Inside a motor's power outlet, one part should grip the cable and hold its three phase contacts, so that they plug in as the outlet is set down. A tug on the cable must never reach the contacts.

Datum: foot of the middle tab on the housing's top; x towards the cable's exit, z up; mm.

- Tabs 2.8 x 0.8, broad side along x, at y 0 and ±5, up to z 8.2. They stand in a shroud 6.4 x 15.2 inside, floor at z 1.2, top at 9, open towards +x.
- Contacts 3.8 x 2, 6.8 high. Their crimp barrels, 2.6 across, face +x at z 10.3 and take 1.9 mm cores. A rib of the outlet comes down over them to z 11.9.
- Cable 8 across, axis at z 10.3.
- The outlet's roof has two bosses for 2.2 mm tapping screws at x 16.9, y ±6.8, ending at z 6.2, and a rib between them down to z 13.5.

310 V, 8.5 A, 100 °C; must not feed a fire. 100,000 a year.

Live contacts at 100 °C call for flame-retardant PBT with 30 % glass, moulded in one piece.

At the cable end, a 2 mm saddle is screwed up against the two bosses. It has two teeth, 3 mm apart, whose tips stand at z 7.1. The jacket's underside is at 6.3, so each bites 0.8 mm. The roof's rib presses down between them and kinks the jacket, so a pull ends here.

A 12.8 mm wide arm leads out through the shroud's open side to the plug block, 6 x 14.8 mm, which has 0.2 mm of play in the shroud. Three cavities, open at the top, take the contacts, with 2.8 mm of wall between them at the floor and about 2 mm beside the crimp barrels. Notches towards the cable let the cores in. The outlet's rib then shuts the contacts in.

Under each cavity a funnel narrows at 20 degrees a side to 3.2 x 1.2 mm and steers the tab towards its contact. The barrels need cavities 3 mm wide across y, but the contact's body is only 2 mm thick. At that width it could stand 0.5 mm off the middle, and the tab, itself free by 0.2 mm, would land on the contact's edge. So each cavity is 2.2 mm wide at its floor, at z 2.4, and with its draft 2.3 mm at z 8.8; it widens only there, just under the barrel. At its mouth the contact is then free by 0.1 mm, so it and the tab are at most 0.3 mm out of line, which the rolled mouth of its springs takes up.

The model, in build123d:

```python
"""Cable clamp, as it lies in the outlet. x = 0 is 8.6 from the middle tab towards the cable, so the tabs are at x = -8.6; z = 0 is the housing's top."""

from build123d import *

RIB_DRAFT = 0.6
LEAD_IN = 0.4
M2_CLEAR = 2.4
POWER_AXIS = 10.3
TAB_AT = -8.6
TAB_W = 2.8
TAB_T = 0.8
TAB_PITCH = 5
TAB_WAYS = {"W": -TAB_PITCH, "U": 0, "V": TAB_PITCH}
PHASE_PLUG, PHASE_PLUG_TOP, PHASE_PLAY, PHASE_WALL = (6, 14.8), 11.8, 0.2, 1
SOCKET_FLOOR = 1.2
CONTACT_ROOM = (4, 3)
CONTACT_GUIDE, CONTACT_GUIDE_H = 2.2, 6.4  # the cavities' width beside the contacts' 2 mm bodies, and how high it reaches: just under the barrels
CONTACT_SEAT = SOCKET_FLOOR + PHASE_PLAY + PHASE_WALL
SADDLE_AT, SADDLE, SADDLE_T, SADDLE_LINK, SADDLE_TOP = 8.3, (18.4, 5.7), 2, 12.8, 6.2
CLAMP_SCREWS = [(SADDLE_AT, y) for y in (-6.8, 6.8)]
CLAMP_TEETH, CLAMP_BITE, CLAMP_RIB = 3, 0.8, 1.2  # two teeth that far apart kink the jacket over a rib in the roof; each bites 0.8
POWER_CABLE = 8
POWER_CORE = 1.9
ABOVE = (Align.CENTER, Align.CENTER, Align.MIN)


def contact_rooms():
    """The plug's three cavities, open at the top, each with a notch for its core."""
    with BuildPart(mode=Mode.PRIVATE) as rooms:
        with BuildSketch(Plane.XY.offset(CONTACT_SEAT)), Locations(*[(TAB_AT, y) for y in TAB_WAYS.values()]):
            Rectangle(*CONTACT_ROOM)
        extrude(amount=PHASE_PLUG_TOP - CONTACT_SEAT, taper=-RIB_DRAFT)
        # cheeks on both sides keep each contact over its funnel
        with BuildSketch(Plane.XY.offset(CONTACT_SEAT)), Locations(*[(TAB_AT, y) for y in TAB_WAYS.values()]), GridLocations(0, CONTACT_GUIDE + 1, 1, 2):
            Rectangle(CONTACT_ROOM[0] + 1, 1)
        extrude(amount=CONTACT_GUIDE_H, taper=RIB_DRAFT, mode=Mode.SUBTRACT)
        with Locations(*[(TAB_AT + PHASE_PLUG[0] / 2, y, POWER_AXIS - POWER_CORE / 2 - 0.1) for y in TAB_WAYS.values()]):
            Box(3 * PHASE_WALL, POWER_CORE + 0.3, 2 * POWER_CORE, align=ABOVE)
    return rooms.part


under, nose = SADDLE_TOP - SADDLE_T, SOCKET_FLOOR + PHASE_PLAY
with BuildPart() as clamp:
    with BuildSketch(Plane.XY.offset(under)) as plan, Locations((TAB_AT, 0)):
        RectangleRounded(*PHASE_PLUG, LEAD_IN + 0.2)
    extrude(amount=nose - under)
    chamfer(clamp.edges().group_by(Axis.Z)[0], LEAD_IN)
    extrude(plan.sketch, amount=PHASE_PLUG_TOP - under, taper=RIB_DRAFT)
    with BuildSketch(Plane.XY.offset(under)):
        with Locations((SADDLE_AT, 0)):
            SlotOverall(*SADDLE, rotation=90)
            Rectangle(SADDLE_AT - TAB_AT, SADDLE_LINK, align=(Align.MAX, Align.CENTER))
        with Locations(*CLAMP_SCREWS):
            Circle(M2_CLEAR / 2, mode=Mode.SUBTRACT)
    extrude(amount=SADDLE_T)
    with BuildSketch(Plane.XZ), Locations((SADDLE_AT, SADDLE_TOP)), GridLocations(CLAMP_TEETH, 0, 2, 1):
        Trapezoid(CLAMP_RIB + 0.4, POWER_AXIS - POWER_CABLE / 2 + CLAMP_BITE - SADDLE_TOP, 62, align=(Align.CENTER, Align.MIN))
    extrude(amount=POWER_CABLE / 2, both=True)
    add(contact_rooms(), mode=Mode.SUBTRACT)
    with BuildSketch(Plane.XY.offset(CONTACT_SEAT)), Locations(*[(TAB_AT, y) for y in TAB_WAYS.values()]):  # funnels for the tabs
        Rectangle(TAB_W + 2 * PHASE_PLAY, TAB_T + 2 * PHASE_PLAY)
    extrude(amount=-PHASE_WALL, taper=-20, mode=Mode.SUBTRACT)

result = clamp.part
```
